This part joins a vacuum hose's swivel to the air pipe in the handle. Datum: X along the hose's axis, from the bend in the pipe.

The pipe is 36.5 mm outside and ends at X 16. The swivel is a bought part with a slightly tapered body, 47.0 mm across at X 76, 47.6 at X 102 and 47.8 at X 118. It goes in from the hose's end and must not turn in its seat. A 42 mm hose leaves it at X 118 and sways to all sides.

Two handle shells, 32 mm wide together, close on the part's upper side. Their screws, 2.9 mm, cross the handle's middle plane at X 28 and 78, 31 mm above the axis, where the shells' bosses leave a 3 mm gap. Four thin wires leave the swivel near X 115 on that upper side and go into the handle.

Expect 60 N of pull from the hose and suction inside. We build 150,000 a year.

Both neighbours are round and must be airtight, so a turned shape in moulded ABS suits, with one core drawn from each end.

The bore follows the swivel's taper with about 0.05 mm of room, and the swivel is glued in. The taper also lets the core out. Outside, the barrel is 52 mm across, which leaves 2.0 to 2.4 mm of wall round the swivel.

At the other end a socket takes 12.5 mm of the pipe, also glued: π × 36.5 × 12.5 gives 1,400 mm² of bond, so 60 N are no concern. The socket's inner end stands free as a thin sleeve, with a groove behind it that avoids a thick lump there.

Past X 127 the mouth flares to 57 mm, and its end is cut at a 10° slant, which gives the hose room to bend. That room is limited: towards the mouth the bore is 5.3 mm clear of the hose, so a hose that bends evenly from the swivel and leans by more than 21 to 31° at the mouth, depending on the side, rubs on the mouth's inner edge. A square edge would scuff it there, so this one has a 1.5 mm round, which leaves 0.5 to 0.9 mm of the rim flat.

Two 3 mm fins with 3.2 mm holes fit between the shells' bosses and lock the barrel to the handle. A 4 mm slot lets the wires out.

The part in CadQuery (millimetres):

```python
"""Barrel."""

import cadquery as cq

LEG_LENGTH = 16
PIPE_R = 18.25
BARREL_R, BARREL_LENGTH, CUFF_R, CUFF = 26, 143, 23.8, (102, 118)
FIN_HOLES = [(78, 31), (28, 31)]


def turned(*profile):
    """A profile of (r, x) revolved about X."""
    return cq.Workplane("XY").polyline([(x, r) for r, x in profile]).close().revolve(360, (0, 0, 0), (1, 0, 0))


# cuts the slant of the mouth, at the hose's end
MOUTH = (
    cq.Workplane("XY")
    .box(60, 140, 140, centered=(False, True, True))
    .rotate((0, 0, 0), (0, 0, 1), -10)
    .translate((BARREL_LENGTH, 0, 0))
)
# from the swivel cuff into the handle
WIRE_SLOT = (
    cq.Workplane("XY")
    .box(160 - (CUFF[1] - 6), 8, 4, centered=(False, False, True))
    .translate((CUFF[1] - 6, 22, 0))
)


def barrel_outside():
    body = turned((0, 3.5), (21, 3.5), (21.5, 8), (BARREL_R, 12), (BARREL_R, 127), (28.5, 131), (28.5, 160), (0, 160))
    # the rims' centres lie on the axis
    body = body.edges(cq.selectors.NearestToPointSelector((12, 0, 0))).fillet(6)
    body = body.edges(cq.selectors.NearestToPointSelector((131, 0, 0))).fillet(3)
    return body.cut(MOUTH)


bore = turned(
    (0, 0),
    (PIPE_R + 0.2, 0),
    (PIPE_R + 0.05, LEG_LENGTH),
    (20.2, LEG_LENGTH),
    (20.4, 12),
    (22.9, 14),
    (CUFF_R + 0.03, CUFF[0]),
    (CUFF_R + 0.28, 129),
    (26.2, 133),
    (26.5, 160),
    (0, 160),
)

barrel = barrel_outside().cut(bore)
# the hose rubs on the mouth's inner edge; the box is too narrow for the outer one
mouth_edge = cq.selectors.BoxSelector(
    (BARREL_LENGTH - 8, -27.5, -27.5), (BARREL_LENGTH + 8, 27.5, 27.5), boundingbox=True
)
barrel = barrel.edges(mouth_edge).fillet(1.5)
for x, y in FIN_HOLES:
    y0, y1 = BARREL_R - 1.5, y + 4.2
    fin = cq.Workplane("XY").box(10, y1 - y0, 3).edges("|Z").fillet(1.4).translate((x, (y0 + y1) / 2, 0))
    hole = cq.Workplane("XY").center(x, y).circle(3.2 / 2).extrude(2, both=True)
    barrel = barrel.union(fin).cut(hole)

result = barrel.cut(WIRE_SLOT)
```
